A spring balancer helps a robot's shoulder. This rod links the piston behind its springs to an eye on the moving arm.

All distances are along the rod, from the eye's pin axis.

1. The eye is ductile iron. The flat end of its neck is at 73 mm, measures 52 × 42, and has room for a hole 42 mm deep.
2. The piston has a socket 45 mm across and 22 deep, whose floor is at 544. A 22 mm hole goes on through the 23 mm behind it.
3. The rod slides 196 mm through a greased bronze bush, 50 mm long and 45.03 in bore, with a wiper outside.
4. The pull varies between 16.7 and 28 kN with every arm movement, and never reverses.
5. Dust and weld spatter reach the part outside.
6. 3,000 rods are needed each year.

The rod is always in tension, so it can't buckle, and the bush and socket set its diameter. It is turned from bright 42CrMo4 bar. The body is ground to 44.94 mm and hard-chromed, so that dust and spatter don't score it and the wiper keeps a smooth surface.

At the eye the body ends in a shoulder, which pulls up against the neck. Beyond it come a 5 mm undercut and 25 mm of M30 × 2 thread. The undercut, 27 mm across, is the weakest section: 28,000 / 573 = 49 MPa, low enough for a load that changes with every movement.

At the other end the rod stands on the socket's floor. An M20 thread, 42 mm deep, takes a screw through the piston's hole. It leaves 12 mm of steel round the thread. The piston can therefore be fitted after the rod is finished, and nothing is welded near the chrome.

The part in build123d (millimetres):

```python
"""Balancer rod."""

import math
from typing import NamedTuple
from build123d import *

LEAD_IN = 0.5
RUN_IN = 0.3  # a cut begins this far outside its face
PITCH = {3: 0.5, 4: 0.7, 5: 0.8, 6: 1, 8: 1.25, 10: 1.5, 12: 1.75, 16: 2, 20: 2.5, 30: 2}
CUT = Mode.SUBTRACT
CENTRE = [(0, 0)]


def spot(axis, h, u=0, v=0):
    """The point at h along an axis; u and v are its other two coordinates, in the order x, y, z."""
    return Vector(*{"X": (h, u, v), "Y": (u, h, v), "Z": (u, v, h)}[axis[-1]])


def way(name):
    return spot(name, -1 if name[0] == "-" else 1)


def box(u0, u1, v0, v1, radius=0):
    return [(u0, v0, radius), (u1, v0, radius), (u1, v1, radius), (u0, v1, radius)]


def outline(corners, place):
    """A sketch through corners (u, v) or (u, v, radius); place gives each its point in space."""
    points = [place(*corner[:2]) for corner in corners]
    turns = []
    for k, corner in enumerate(corners):
        here, radius = points[k], corner[2] if len(corner) > 2 else 0
        if not radius:
            turns.append([here])
            continue
        back, on = (points[k - 1] - here).normalized(), (points[(k + 1) % len(points)] - here).normalized()
        half = math.acos(back.dot(on)) / 2
        crown = here + (back + on).normalized() * (radius / math.sin(half) - radius)
        turns.append([here + back * (radius / math.tan(half)), crown, here + on * (radius / math.tan(half))])
    edges = []
    for turn, following in zip(turns, turns[1:] + turns[:1]):
        if len(turn) == 3:
            edges.append(Edge.make_three_point_arc(*turn))
        if (following[0] - turn[-1]).length > 1e-6:
            edges.append(Edge.make_line(turn[-1], following[0]))
    return Face(Wire(edges))


def sketch(corners, axis, h):
    return outline(corners, lambda u, v: spot(axis, h, u, v))


def spin(profile, axis="Z", centre=(0, 0), mode=Mode.ADD):
    """Revolves a half section, (radius, height) or (radius, height, fillet), about an axis."""
    section = outline(profile, lambda r, h: spot(axis, h, centre[0] - r, centre[1]))
    revolve(section, Axis(spot(axis, 0, *centre), spot(axis, 1)), mode=mode)


class Cut(NamedTuple):
    """A machined feature. The tool comes from the side named, enters at start and stops at end.

    face: a flat, d across or (width, height)     seat: a bore that fits, with a lead-in     room: a clearance bore
    drill, tap, ream: holes                       sink: a counterbore or spot face           slot: (width, height, corner)
    spigot: a flat, d across, round a pilot whose diameter stands under cored     flange: the same round a wall, without a lead-in
    back: the far face of a flange, d across, turned away from start to end as far in as the diameter under cored
    """
    kind: str
    name: str
    side: str
    spots: list
    start: float
    end: float
    d: float | tuple
    cored: float = 0  # the opening that is there already


def cutter(cut):
    """What one feature takes away, with its mouth on the origin and its depth along -Z."""
    depth = abs(cut.end - cut.start)
    if isinstance(cut.d, tuple):
        w, h, corner = (*cut.d, 0)[:3]
        return Solid.extrude(sketch(box(-w / 2, w / 2, -h / 2, h / 2, corner), "Z", RUN_IN), (0, 0, -depth - RUN_IN))
    if cut.kind == "spigot":
        r = cut.cored / 2
        ring = [(r - LEAD_IN - RUN_IN, RUN_IN), (cut.d / 2, RUN_IN), (cut.d / 2, -depth), (r, -depth), (r, -LEAD_IN)]
        return Solid.revolve(sketch(ring, "Y", 0), 360, Axis.Z)
    if cut.kind == "flange":
        return Solid.revolve(sketch(box(cut.cored / 2, cut.d / 2, -depth, RUN_IN), "Y", 0), 360, Axis.Z)
    if cut.kind == "back":
        return Solid.revolve(sketch(box(cut.cored / 2, cut.d / 2 + RUN_IN, -depth - RUN_IN, 0), "Y", 0), 360, Axis.Z)
    r = cut.d / 2
    wall = [(r, RUN_IN), (r, -depth), (0, -depth)]
    if cut.kind == "seat":
        wall = [(r + LEAD_IN + RUN_IN, RUN_IN), (r, -LEAD_IN), *wall[1:]]
    elif cut.kind == "tap":
        pilot, deep = pilot_hole(cut)
        wall = [(r, RUN_IN), (r, -depth), (pilot / 2, -depth), (pilot / 2, -deep), (0, -deep)]
    return Solid.revolve(sketch([(0, RUN_IN), *wall], "Y", 0), 360, Axis.Z)


def pilot_hole(cut):
    """Diameter and depth of the drilled hole under a thread or a reamed hole."""
    depth = abs(cut.end - cut.start)
    if cut.kind == "ream":
        return round(cut.d - 0.2, 1), depth
    return round(cut.d - PITCH[cut.d] + 0.01, 1), depth + 3 * PITCH[cut.d]


def facing(side, h, u=0, v=0):
    """A place whose Z looks toward the side named."""
    return Location(Plane(spot(side, h, u, v), x_dir=spot(side, 0, 1, 0), z_dir=way(side)))


def machine(cuts):
    """Flats first, then bores, then holes."""
    for kinds in (("face", "back", "flange", "slot", "room"), ("seat", "spigot", "sink"), ("drill", "tap", "ream")):
        if tools := [facing(cut.side, cut.start, *at) * cutter(cut) for cut in cuts if cut.kind in kinds for at in cut.spots]:
            add(tools, mode=CUT)


class Round(NamedTuple):
    """A turned piece along Z. From start, each step is (diameter, the height at which it ends), and a cone adds its last diameter; a bore of 0 is solid."""
    start: float
    outside: list
    inside: list = []

    @property
    def end(self):
        return self.outside[-1][1]


def contour(start, steps, sign):
    """The corners (radius, height) of an outside (+1) or a bore (-1), with a lead-in on every edge that stands out."""
    corners, beyond = [], -sign * math.inf
    sizes = [(beyond, beyond), *((d, cone[0] if cone else d) for d, _, *cone in steps), (beyond, beyond)]
    for k, (_, end, *_) in enumerate(steps):
        (_, before), (low, high), (after, _) = sizes[k:k + 3]
        first, last = (d > 0 and sign * (d - other) > 4 * LEAD_IN for d, other in ((low, before), (high, after)))
        lean = LEAD_IN * (high - low) / 2 / (end - start)
        corners += [(low / 2 - sign * LEAD_IN, start), (low / 2 + lean, start + LEAD_IN)] if first else [(low / 2, start)]
        corners += [(high / 2 - lean, end - LEAD_IN), (high / 2 - sign * LEAD_IN, end)] if last else [(high / 2, end)]
        start = end
    return corners


def turn(piece, axis="Z"):
    spin(contour(piece.start, piece.outside, 1) + contour(piece.start, piece.inside or [(0, piece.end)], -1)[::-1], axis)


ROD_D = 45
EYE_NECK = -73
PISTON_FACE = -552
ROD = Round(PISTON_FACE + 8, [(ROD_D - 0.06, EYE_NECK), (27, EYE_NECK + 5), (30, EYE_NECK + 30)])
ROD_CUTS = [Cut("tap", "piston screw", "-Z", CENTRE, ROD.start, ROD.start + 42, 20)]

with BuildPart() as rod:
    turn(ROD)
    machine(ROD_CUTS)

result = rod.part
```
